At the top of a drone's folding leg, this part joins the leg to its 6 mm drive shaft. The shaft is the datum and the leg runs along -y. There is 12.2 mm of width between the bearing flanges, and the fork's roof is 12.5 mm from the shaft's axis.

The leg's 8 mm steel stem lies at x = 7 and starts 9 mm below the axis. A 4 mm stop dowel crosses it at (7, -21.5). With the leg down, a sprung 5 mm lock bolt arrives from 67 degrees above x and reaches to 8.5 mm from the axis. As the leg rises, the bolt rides on the part as far as 179 degrees. A hard landing pushes the foot, 485 mm down the leg, with 46 N in the plane of swing and 36 N along the shaft. 800 a year.

The lock bolt needs a smooth track, so the top is a round hub of 12 mm radius, 0.5 mm under the fork's roof. A 5.3 mm hole, 4 mm deep, takes the bolt. The shaft is held by a 2 mm cross pin, sunk at both ends and placed at 32 and 212 degrees, outside the bolt's track.

Below the hub a 12 x 12 mm arm surrounds the stem, which is bonded in a 23.5 mm deep hole. The dowel is pressed into the arm and passes through the stem, and so also pins the leg.

The dowel hole is the weak section. The foot's loads bend it by 21 and 17 N m; on 250 and 184 mm³ that adds up to about 180 MPa, even if the steel stem carried nothing. Aluminium 7075 yields near 500 MPa. The part is 12 mm thick throughout, so its outline is milled from plate, and the stem, lock and cross pin holes are drilled from the edges.

CAD program (FreeCAD, mm):

```python
"""Leg knuckle."""

import math
import FreeCAD as App
import Part
from FreeCAD import Vector

LEG_SPLAY = 23
LEG_OFFSET = 7
PIVOT_D = 6
CROSS_PIN = 2
STOP_HOLE = 3.98
STOP_AT = 21.5
KNUCKLE_R = 12
KNUCKLE_T = 12
KNUCKLE_L = 32
STEM_FROM = 9
STEM_D = 8
CROSS_PIN_L, CROSS_PIN_ROOM = 16, 3
LOCK_HOLE = 5.3
LOCK_BITE = 3.5
SECTOR_MID = 55


def polar(radius, degrees):
    return radius * math.cos(math.radians(degrees)), radius * math.sin(math.radians(degrees))


def corners(solid, points):
    """The upright edges that stand at these points of the outline."""
    return [e for e in solid.Edges if any(e.CenterOfMass.distanceToPoint(p) < 0.01 for p in points)]


def bore(diameter, depth, place, up):
    """A flat-bottomed hole, down from place."""
    return Part.makeCylinder(diameter / 2, depth, place, -up)


def drilled(diameter, depth, place, up):
    """A blind hole that ends in the drill's point."""
    point = Part.makeCone(diameter / 2, 0, 0.3 * diameter, place - up * depth, -up)
    return bore(diameter, depth, place, up).fuse(point)


def lead_in(diameter, place, up, size=0.4):
    return Part.makeCone(diameter / 2 + size, diameter / 2, size, place, -up)


UP = Vector(0, 0, 1)
SOUTH = Vector(0, -1, 0)
CROSS_PIN_WAY, STEM_HOLE = Vector(*polar(1, SECTOR_MID - LEG_SPLAY + 180), 0), KNUCKLE_L - STEM_FROM + 0.5
LOCK_HOLE_WAY, LOCK_HOLE_L = Vector(*polar(1, 90 - LEG_SPLAY), 0), LOCK_BITE + 0.5


def make_leg_knuckle():
    """The leg runs along its own -y. The lock's bolt rides on the round hub until the leg is down."""
    left, right = LEG_OFFSET - KNUCKLE_T / 2, LEG_OFFSET + KNUCKLE_T / 2

    # the leg's slanting flank leaves the round hub here
    flank_from, flank_to = Vector(-7, 0, 0), Vector(left, -18, 0)
    way = (flank_to - flank_from).normalize()
    foot = flank_from - way * flank_from.dot(way)
    hub_end = foot + way * math.sqrt(KNUCKLE_R**2 - foot.Length**2)

    hub_start = Vector(KNUCKLE_R, 0, 0)
    end_left, end_right = Vector(left, -KNUCKLE_L, 0), Vector(right, -KNUCKLE_L, 0)
    hub = Part.Arc(hub_start, Vector(-KNUCKLE_R, 0, 0), hub_end).toShape()
    leg = Part.makePolygon([hub_end, flank_to, end_left, end_right, Vector(right, -4, 0), hub_start])
    outline = Part.Face(Part.Wire([hub] + leg.Edges))
    outline.translate(Vector(0, 0, -KNUCKLE_T / 2))
    knuckle = outline.extrude(Vector(0, 0, KNUCKLE_T))
    knuckle = knuckle.makeFillet(4, corners(knuckle, [hub_end, flank_to]))
    knuckle = knuckle.makeFillet(1.5, corners(knuckle, [end_left, end_right]))

    top = Vector(0, 0, KNUCKLE_T / 2)
    leg_end = Vector(LEG_OFFSET, -KNUCKLE_L, 0)
    room = KNUCKLE_R - CROSS_PIN_L / 2 - 0.5
    for hole in (
        bore(PIVOT_D, KNUCKLE_T, top, UP),
        bore(STOP_HOLE, KNUCKLE_T, top + Vector(LEG_OFFSET, -STOP_AT, 0), UP),
        drilled(STEM_D, STEM_HOLE, leg_end, SOUTH),
        lead_in(STEM_D, leg_end, SOUTH),
        drilled(LOCK_HOLE, LOCK_HOLE_L, LOCK_HOLE_WAY * KNUCKLE_R, LOCK_HOLE_WAY),
        bore(CROSS_PIN, 2 * KNUCKLE_R, CROSS_PIN_WAY * KNUCKLE_R, CROSS_PIN_WAY),
        drilled(CROSS_PIN_ROOM, room, CROSS_PIN_WAY * KNUCKLE_R, CROSS_PIN_WAY),
        drilled(CROSS_PIN_ROOM, room, -CROSS_PIN_WAY * KNUCKLE_R, -CROSS_PIN_WAY),
        lead_in(PIVOT_D, top, UP, 0.3),
    ):
        knuckle = knuckle.cut(hole)
    return knuckle


result = make_leg_knuckle()
Part.show(result)
```
